In a toy's gear train this gear turns the drive through a right angle and slows it 3:1, then passes it on at 4:1; it runs loose on a fixed 2 mm pin, greased, at up to 1,770 rpm and with 3 N mm at stall. Measured from its back face, the motor's acetal pinion (10 teeth, module 0.5, shift +0.2, 6.2 mm over the tips) crosses the pin's axis at a height of 4.45 mm and reaches in to 4.2 mm from that axis, while an acetal wheel of 36 teeth, shift −0.45, runs 11.25 mm away between heights of 3.55 and 5.55 mm. A fixed rib stands 0.1 mm behind the back face, the next gear begins at 6.3 mm, a 4.4 mm sleeve passes 11.25 mm from the axis, and the case's two screw bosses come within 8.65 mm of it; 200,000 a year.

Both sets of teeth are moulded in one piece, so nothing has to carry torque between them. The material is nylon, because both partners are acetal.

The 30 crown teeth lie between radii of 7.3 and 8.2 mm. Further in than 7.05 mm the motor's pinion has no involute to roll on, and outward the teeth narrow, to about 0.2 mm at the tip. The 16.6 mm plate behind them is 1.2 mm thick and leans on the fixed rib when the motor pushes.

The small pinion needs 9 teeth for 4:1 at this centre distance. A shift of 0.45 modules strengthens their roots. At full height their tips would be only 0.02 mm wide, so the addendum is cut to 0.85, which leaves 0.16 mm.

The bore is 2.15 mm, free on the pin. The total length of 6.15 mm leaves 0.15 mm to the next gear. The gate is on the plate's edge, which touches nothing but passes the case's screw bosses at 0.35 mm. The bore's play takes up to 0.08 mm of that, so the gate's stub may stand out by 0.2 mm at most.

The part in CadQuery (millimetres):

```python
"""Crown gear."""

from math import acos, cos, pi, radians, sin, tan
import cadquery as cq

LEAD_IN = 0.3
MODULE, PRESSURE, BACKLASH = 0.5, radians(20), 0.12
LONG_TEETH = 0.25  # modules added to the wheels' tips and the pinions' roots, to keep the meshes across all play
PINION, CROWN_TEETH = (10, 0.2), 30
CROWN_PINION = (9, 0.45)
CROWN_IN, CROWN_OUT, CROWN_D = 7.3, 8.2, 16.6
CROWN_ROOT, CROWN_TIP, CROWN_TAPER = -3.25, -2, 0.1  # heights from the motor pinion's axis, like CROWN_Y (the back face) and CROWN_END; the tips fall off outward
CROWN_Y = -4.45
CROWN_END = 1.7
RUN_BORE = 2.15


def bore(d, depth):
    """A hole along z that runs depth from z = 0, with a lead-in."""
    return (
        cq.Workplane("XZ")
        .polyline([(0, 0), (d / 2 + 0.2, 0), (d / 2, LEAD_IN), (d / 2, depth), (0, depth)])
        .close()
        .revolve(360, (0, 0), (0, 1))
    )


def involute(angle):
    return tan(angle) - angle


def half_tooth(wheel, r):
    """Half the angle that a tooth fills at radius r."""
    teeth, shift = wheel
    pitch_r = MODULE * teeth / 2
    thick = MODULE * (pi / 2 + 2 * shift * tan(PRESSURE)) - BACKLASH / 2
    return thick / (2 * pitch_r) + involute(PRESSURE) - involute(acos(min(pitch_r * cos(PRESSURE) / r, 1)))


def pinion_outline(wheel, z, addendum=1, dedendum=1.25 + LONG_TEETH):
    """Involute teeth, with straight flanks below the base circle, drawn at height z."""
    teeth, shift = wheel
    root, tip = (MODULE * (teeth / 2 + shift + k) for k in (-dedendum, addendum))
    start = MODULE * teeth / 2 * cos(PRESSURE)
    radii = [start + (tip - start) * f for f in (0, 0.15, 0.4, 0.7, 1)]

    def at(r, side, n):
        angle = 2 * pi * n / teeth + side * half_tooth(wheel, r)
        return (-r * sin(angle), r * cos(angle))

    outline = cq.Workplane("XY", origin=(0, 0, z)).moveTo(*at(root, -1, 0))
    for k in range(teeth):
        if k > 0:
            outline = outline.lineTo(*at(root, -1, k))
        outline = (
            outline.lineTo(*at(start, -1, k))
            .spline([at(r, -1, k) for r in radii[1:]], includeCurrent=True)
            .lineTo(*at(tip, 1, k))
            .spline([at(r, 1, k) for r in radii[-2::-1]], includeCurrent=True)
            .lineTo(*at(root, 1, k))
        )
    return outline.close()


def crown_section(r):
    """A crown tooth at radius r: the rack that rolls on the motor's pinion there."""
    rolling = r * PINION[0] / CROWN_TEETH
    slope = tan(acos(min(MODULE * PINION[0] / 2 * cos(PRESSURE) / rolling, 0.97)))
    half = lambda y: rolling * (pi / PINION[0] - half_tooth(PINION, rolling)) - BACKLASH / 2 + (-y - rolling) * slope
    tip = CROWN_TIP - CROWN_TAPER * (r - CROWN_IN) / (CROWN_OUT - CROWN_IN)
    corners = ((1, CROWN_ROOT), (1, tip), (-1, tip), (-1, CROWN_ROOT))
    return cq.Wire.makePolygon([cq.Vector(r, side * half(y), y - CROWN_Y) for side, y in corners], close=True)


tooth = cq.Solid.makeLoft([crown_section(r) for r in (CROWN_IN, (CROWN_IN + CROWN_OUT) / 2, CROWN_OUT)])

result = (
    cq.Workplane("XY")
    .circle(CROWN_D / 2)
    .extrude(CROWN_ROOT - CROWN_Y)
    .polarArray(0, 90 + 180 / CROWN_TEETH, 360, CROWN_TEETH)
    .eachpoint(lambda loc: tooth.moved(loc), combine=True)
    .union(pinion_outline(CROWN_PINION, CROWN_ROOT - CROWN_Y, addendum=0.85).extrude(CROWN_END - CROWN_ROOT))
    .cut(bore(RUN_BORE, CROWN_END - CROWN_Y))
)
```
